Design the stop that holds back the next box at the entry of a taping machine. A guided air cylinder lifts it 30 mm, and presses it lightly under the box that is still passing until the gap behind that box comes.

Datum: the cylinder's axis, at the top of its moving plate when down. That plate is 38 mm along the line and 91 across, with four M6 threads at 22 x 76 mm. The bed's surface is 92 mm up. The face that meets boxes must stand 30 mm upstream of the axis, be 2 mm under the bed when down, and pass a 110 mm wide opening.

A 50 mm conveyor roller lies across, its axis 67 mm up and 2.5 mm downstream. Nothing may touch it, up or down.

Boxes of 50 kg arrive at 0.2 m/s; allow 700 N at the top edge. Cardboard rubs it all day. We build 60 machines a year, with one in each.

The roller settles this part. Its surface is 22.5 mm upstream of the axis and the working face is at 30, so the upright has 7.5 mm to live in. With 5 mm sheet, 2.5 mm stays free.

One piece of 304, laser-cut and bent once into an L, gives foot and blade. Stainless needs no paint for the boxes to rub off. The blade is 100 mm wide, 5 mm clear of the opening each side, and ends 90 mm above the plate. A square top edge would scrape the boxes that it rises under, so that edge is rounded to 1 mm front and back, and its two corners to 5 mm. The 1 mm round runs on down the sides and along the foot, and is ground on the flat blank before bending.

Raised, the top edge is 85 mm over the foot: 700 x 85 / (100 x 5² / 6) = 143 N/mm², under 304's yield of about 210.

The raised plate passes 12 mm under the roller. The 5 mm foot and low button heads of 3.3 mm use 8.3 of that. The bend's inside radius is 6.5 mm, and it ends short of the screw heads. The two holes beside it are only 4.2 mm from its end, where 1.5 thicknesses or 7.5 mm would keep them round in the press, so these two are drilled from below after bending.

CAD program (build123d, mm):

```python
"""Gate blade."""

from math import acos, sin, tan
from build123d import *

NEAR, FAR = -1, 1  # the operator's side, and the other
SIDES = (NEAR, FAR)
BED_Z = 670
GATE_Z = 490
GATE_STROKE = 30
GATE_W = 100
GATE_T = 5
X, Y, Z = Vector(1, 0, 0), Vector(0, 1, 0), Vector(0, 0, 1)
AXES = {"x": X, "y": Y, "z": Z}


def outline(corners):
    """A sketch through corners (u, v) or (u, v, radius)."""
    points, runs = [Vector(c[0], c[1]) for c in corners], []
    for k, corner in enumerate(corners):
        here = points[k]
        back, on = (points[k - 1] - here).normalized(), (points[(k + 1) % len(points)] - here).normalized()
        if len(corner) > 2 and corner[2]:
            half = acos(back.dot(on)) / 2
            reach = corner[2] / tan(half)
            runs.append((here + back * reach, here + (back + on).normalized() * corner[2] * (1 / sin(half) - 1), here + on * reach))
        else:
            runs.append((here,))
    with BuildSketch() as sketch:
        with BuildLine():
            for run, after in zip(runs, runs[1:] + runs[:1]):
                if len(run) == 3:
                    ThreePointArc(*run)
                if (run[-1] - after[0]).length > 1e-6:
                    Line(run[-1], after[0])
        make_face()
    return sketch.sketch


def folded(path, t):
    """The section of a sheet folded along its middle line; a corner's third number is its inside radius, else one thickness."""
    points, left, right = [Vector(p[0], p[1]) for p in path], [], []
    ways = [(b - a).normalized() for a, b in zip(points, points[1:])]
    for k, point in enumerate(points):
        before, after = ways[max(k - 1, 0)], ways[min(k, len(ways) - 1)]
        across = Z.cross(before + after).normalized()
        across *= t / 2 / across.dot(Z.cross(after))
        turn, r = before.cross(after).Z, path[k][2] if len(path[k]) > 2 else t
        radii = (0, 0) if abs(turn) < 1e-9 else (r, r + t) if turn > 0 else (r + t, r)
        left.append(((point + across).X, (point + across).Y, radii[0]))
        right.append(((point - across).X, (point - across).Y, radii[1]))
    return outline(left + right[::-1])


def circles(d, points=((0, 0),)):
    with BuildSketch() as sketch:
        with Locations(*[tuple(p) for p in points]):
            Circle(d / 2)
    return sketch.sketch


def pad(axis, sketch, start, stop, mode=Mode.ADD):
    """Extrudes a sketch along an axis. Its (u, v) are (y, z) along x, (x, z) along y and (x, y) along z."""
    plane = {"x": Plane.YZ.offset(start), "y": Plane.XZ.offset(-start), "z": Plane.XY.offset(start)}[axis]
    extrude(sketch.moved(plane.location), amount=stop - start, dir=AXES[axis], mode=mode)


def pocket(axis, sketch, start, stop):
    pad(axis, sketch, start, stop, Mode.SUBTRACT)


def holes(axis, d, points=((0, 0),), start=-3000, stop=3000):
    """Holes, right through unless they are given ends. Those of 3, 4, 5, 6, 8, 10, 12 or 20 that take a screw are tapped."""
    pocket(axis, circles(d, points), start, stop)


def corners_of(size):
    return [(a * size[0] / 2, b * size[1] / 2) for a in SIDES for b in SIDES]


GATE_BODY, GATE_PLATE = (42, 93, 44 + GATE_STROKE), (48 + GATE_STROKE, 58 + GATE_STROKE)
GATE_REACH = 30
GATE_HOLES = corners_of((22, 76))

x = GATE_T / 2 - GATE_REACH
with BuildPart() as blade:
    pad("y", folded([(GATE_BODY[0] / 2 - 2, GATE_T / 2), (x, GATE_T / 2, 6.5), (x, BED_Z - 2 - GATE_Z - GATE_PLATE[1])], GATE_T), -GATE_W / 2, GATE_W / 2)
    fillet(blade.edges().filter_by(Axis.X).group_by(Axis.Z)[-1], 5)
    fillet(blade.edges().filter_by(Axis.Y).group_by(Axis.Z)[-1], 1)  # it rises under passing boxes; the round runs on down the sides
    holes("z", 6.6, GATE_HOLES)

result = blade.part
```
